Cooling air enters a robot's turret through a round opening in its front pane. A loose dust gauze lies behind the opening and needs something to hold it flat and let it be changed.

- The pane is smoked acrylic, 4 mm thick. The opening is 106 mm across, with four 5 mm holes on a 96 mm square about its centre.
- M4 × 12 screws come from the front; their nuts are 3.2 mm high.
- Behind the pane there is 60 mm of room from the opening's centre to each post, 61 mm down to the sill and 60 mm up to the pane's edge.
- A fan draws 87 m³/h; the opening should not be narrowed.
- The part can be seen through the pane.
- Five are needed a year.

A flat frame behind the gauze does the job, clamped by the four screws. It is laser-cut from the same smoked 4 mm acrylic as the pane, so it hardly shows and needs no second sheet in stock.

The frame is 114 mm square with 6 mm corner radii, which leaves 3 mm to each post. Its opening repeats the pane's 106 mm, so the air still passes at only 0.024 m³/s / 0.0088 m² = 2.7 m/s. That leaves a rim 4 mm wide at the middle of each side, enough to press on a gauze, while the corners give the screws broad ground. The 5 mm holes leave an M4 screw 1 mm of play, so the acrylic isn't forced.

Pane, frame and nut add up to 4 + 4 + 3.2 = 11.2 mm, which suits the 12 mm screws.

CAD program (CadQuery, mm):

```python
"""Inlet frame."""

import cadquery as cq

PANE_T = 4
INLET_D = 106
INLET_HOLES = 96
INLET_FRAME = 114


def make_inlet_frame():  # clamps a dust gauze behind the inlet; the gauze is left out
    return (
        cq.Workplane("XY")
        .box(INLET_FRAME, INLET_FRAME, PANE_T, centered=(True, True, False))
        .edges("|Z")
        .fillet(6)
        .faces(">Z")
        .workplane(origin=(0, 0, PANE_T))
        .hole(INLET_D)
        .faces(">Z")
        .workplane(origin=(0, 0, PANE_T))
        .rarray(INLET_HOLES, INLET_HOLES, 2, 2)
        .hole(2 * 2.5)
    )


result = make_inlet_frame()
```
